On the upright slide of a gas sampler, a motor with a lead screw drives a syringe plunger, and this part carries the motor. Its axis is parallel to the slide and 15 mm in front of the slide's face, where two M3 threads go through 8 mm of metal, 10 mm to either side of the axis and 4 mm below the motor's face; the motor is 26 mm across, with a pilot of 12.4 × 1.5 mm and two M2 threads, 4 mm deep and 9.5 mm before and behind the axis. The screw pushes or pulls with 35 N, 70 N at peak, it is fitted with the slide already in its tower and open only to the front, and 150 are needed a year.

At peak the motor pulls with 70 N at 15 mm from the slide, which is 1.05 N m. A plain block 29 mm wide and 8 mm thick takes this at its root with 3.4 MPa, so strength doesn't set the size. The joint does: the two screws lie 4 mm from the edge on which the block would tip and share about 260 N, which M3 holds easily.

Only the front is open to a key, so the screws run through the whole depth of 29 mm: M3 × 35, with 6 mm of thread in the slide. Each passes 2 mm beside the motor's bore. A bent sheet would need flanges and a screw behind the motor, where no key reaches.

The bore of 12.5 mm centres the pilot and lets the lead screw through. The M2 heads are sunk 3 mm from below, which leaves 5 mm under them and 3 mm of thread in the motor. I mill it from 6061 and drill the long holes in a jig.

The part in FreeCAD (millimetres):

```python
"""Lead bracket, drawn where it sits on the slide: the motor's axis stands upright at x = 17, y = 0, its face is at z = 268, and the slide's face is at y = 15, with the front towards -y."""

import FreeCAD as App
import Part
from FreeCAD import Vector

X, Y, Z = Vector(1, 0, 0), Vector(0, 1, 0), Vector(0, 0, 1)


def both(size):
    return -size, size


CLEARANCE = {2: 2.4, 3: 3.4}
COUNTERBORE = {2: 4.4}
LEAD_IN = 0.3
SLIDE_Y = (15, 23)
LEAD_X = 17
LEAD_BRACKET_Z = (260, 268)
LEAD_BRACKET_SCREWS = [Vector(LEAD_X + x, -14, sum(LEAD_BRACKET_Z) / 2) for x in both(10)]
LEAD_MOTOR_SCREWS = [Vector(LEAD_X, y, LEAD_BRACKET_Z[1] - 5) for y in both(9.5)]

bottom, top = LEAD_BRACKET_Z
height = top - bottom
depth = SLIDE_Y[0] + 14

bracket = Part.makeBox(29, depth, height, Vector(LEAD_X - 29 / 2, -14, bottom))
upright = [e for e in bracket.Edges if abs(e.Length - height) < 1e-6]
bracket = bracket.makeFillet(1.5, upright)

# The motor's bore, with a lead-in at its face
bracket = bracket.cut(Part.makeCylinder(12.5 / 2, height, Vector(LEAD_X, 0, bottom), Z))
mouth = [e for e in bracket.Edges
         if isinstance(e.Curve, Part.Circle)
         and abs(e.Curve.Radius - 12.5 / 2) < 1e-6
         and abs(e.Curve.Center.z - top) < 1e-6]
bracket = bracket.makeChamfer(LEAD_IN, mouth)

# Clearance holes right through to the slide
for place in LEAD_BRACKET_SCREWS:
    bracket = bracket.cut(Part.makeCylinder(CLEARANCE[3] / 2, depth + 2, place - Y, Y))

# The motor's screws, counterbored from below
for place in LEAD_MOTOR_SCREWS:
    bracket = bracket.cut(Part.makeCylinder(CLEARANCE[2] / 2, height + 2, Vector(place.x, place.y, bottom - 1), Z))
    bracket = bracket.cut(Part.makeCylinder(COUNTERBORE[2] / 2, 3 + 1, place - Z * 4, Z))

result = bracket
Part.show(result)
```
